Design the axle between a small gearmotor and a model-car wheel on a rover. It carries the wheel, so that the motor's shaft gives torque alone.

z is along the axle, outward.
- Motor shaft: 4 mm with a flat 1.5 mm from its axis, ending at z = 78. The flat starts at z = 70, the motor's face is at z = 68.5 around the shaft.
- Two bearings, 15 mm bore with 17.9 mm inner rings, fill z = 69.8 to 79.8. They are pressed on from the outer end.
- The wheel has the usual 12 mm hexagon socket, from z = 80.4 to 85, then a 2 mm web with a 4.5 mm hole. An M4 washer of 0.8 mm and a lock nut 5 mm high hold it.
- Loads: 19 N across the axle at z = 70.5, 19 N sideways at the tyre's 44 mm radius, 0.7 N m peak torque.
- Indoors; four a year.

The bearings go on from the outer end, so every diameter has to shrink in that direction. A 17.5 mm collar, 0.8 mm long, stops the inner bearing without touching its shield. Then come the 15 mm journal, the hexagon, whose corners measure 13.9 mm, and the M4 stud. All of it comes out of one 7075-T6 bar: turned, with the six flats milled afterwards.

The wheel's weight acts only 1.8 mm from the inner bearing's centre, so it hardly bends anything. The sideways push matters more: 19 N x 44 mm = 836 N mm, or 167 N on bearings 5 mm apart.

The motor's shaft slides into a broached D-hole, 4.05 mm across and 6 mm long. A wider 4.2 mm entry in front of it keeps the contact short, and the 0.05 mm of play lets the bearings, not the motor, set the axis.

The hexagon ends at z = 85, where the wheel's web seats. The stud runs to z = 94, which is 1.2 mm beyond the lock nut.

CAD program (FreeCAD, mm):

```python
"""Wheel adapter. The wheel's axle, with its 12 mm hexagon and M4 stud. It slides on the motor's 4 mm D-shaft, which so takes only torque."""

import math

import FreeCAD as App
import Part
from FreeCAD import Vector

M4 = 4
LEAD_IN = 0.4
HEX = 12
BRG_BORE = 15
BRG_W = 5
JOURNAL = BRG_BORE + 0.01
BRG_LAND = 17.5
SHAFT_FLAT = 0.5
WHEEL_SHAFT_D = 4
WHEEL_BRG_Z = 79.8
ADAPTER_START = 69
ADAPTER_FACE = 85
STUD_END = 94
ADAPTER_ENTRY_D, ADAPTER_D_Z, ADAPTER_D_PLAY, ADAPTER_CORE, ADAPTER_BORE_END = 4.2, (72.5, 78.5), 0.05, 3, 80


def rod(d, z0, z1):
    return Part.makeCylinder(d / 2, z1 - z0, Vector(0, 0, z0))


def sink(d, mouth, z, out=1):
    """A 90 degree countersink from the hole d to the diameter mouth, in the face at z that looks along out."""
    depth = (mouth - d) / 2
    return Part.makeCone(mouth / 2, d / 2, depth, Vector(0, 0, z), Vector(0, 0, -out))


def lead_in(d, z, out=1):
    return sink(d, d + 2 * LEAD_IN, z, out)


def section(points):
    """The half section of a round piece, from (diameter, z) corners."""
    corners = [Vector(d / 2, 0, z) for d, z in points]
    return Part.Face(Part.makePolygon(corners + corners[:1]))


def d_hole(d, flat, z0, z1):
    """The hole for a motor's D-shaft, with its flat toward +x."""
    return rod(d, z0, z1).cut(Part.makeBox(d, 2 * d, z1 - z0 + 2, Vector(flat, -d, z0 - 1)))


def turned(outline):
    half = section([(0, outline[0][1]), *outline, (0, outline[-1][1])])
    return half.revolve(Vector(0, 0, 0), Vector(0, 0, 1), 360)


def hexagon(flats, z0, z1):
    """A hexagonal prism, with a flat toward +x."""
    r = flats / 2 / math.cos(math.radians(30))
    angles = [math.radians(30 + 60 * i) for i in range(6)]
    corners = [Vector(r * math.cos(a), r * math.sin(a), z0) for a in angles]
    return Part.Face(Part.makePolygon(corners + corners[:1])).extrude(Vector(0, 0, z1 - z0))


ADAPTER_COLLAR_Z, ADAPTER_HEX_Z = WHEEL_BRG_Z - 2 * BRG_W, WHEEL_BRG_Z + 0.1
ADAPTER_FLAT = WHEEL_SHAFT_D / 2 - SHAFT_FLAT + ADAPTER_D_PLAY / 2
ADAPTER_OUTLINE = [(BRG_LAND, ADAPTER_START), (BRG_LAND, ADAPTER_COLLAR_Z), (JOURNAL, ADAPTER_COLLAR_Z), (JOURNAL, WHEEL_BRG_Z - LEAD_IN), (BRG_BORE - 1, ADAPTER_HEX_Z),
                   (BRG_BORE - 1, ADAPTER_FACE - 0.6), (BRG_BORE - 2.2, ADAPTER_FACE), (M4, ADAPTER_FACE), (M4, STUD_END - 0.6), (M4 - 1.2, STUD_END)]

part = turned(ADAPTER_OUTLINE)
part = part.cut(rod(2 * BRG_BORE, ADAPTER_HEX_Z, ADAPTER_FACE).cut(hexagon(HEX, ADAPTER_HEX_Z, ADAPTER_FACE)))
part = part.cut(rod(ADAPTER_CORE, ADAPTER_START, ADAPTER_BORE_END))
part = part.cut(rod(ADAPTER_ENTRY_D, ADAPTER_START, ADAPTER_D_Z[0]))
part = part.cut(lead_in(ADAPTER_ENTRY_D, ADAPTER_START, -1))
part = part.cut(d_hole(WHEEL_SHAFT_D + ADAPTER_D_PLAY, ADAPTER_FLAT, *ADAPTER_D_Z))

result = part.removeSplitter()
Part.show(result)
```
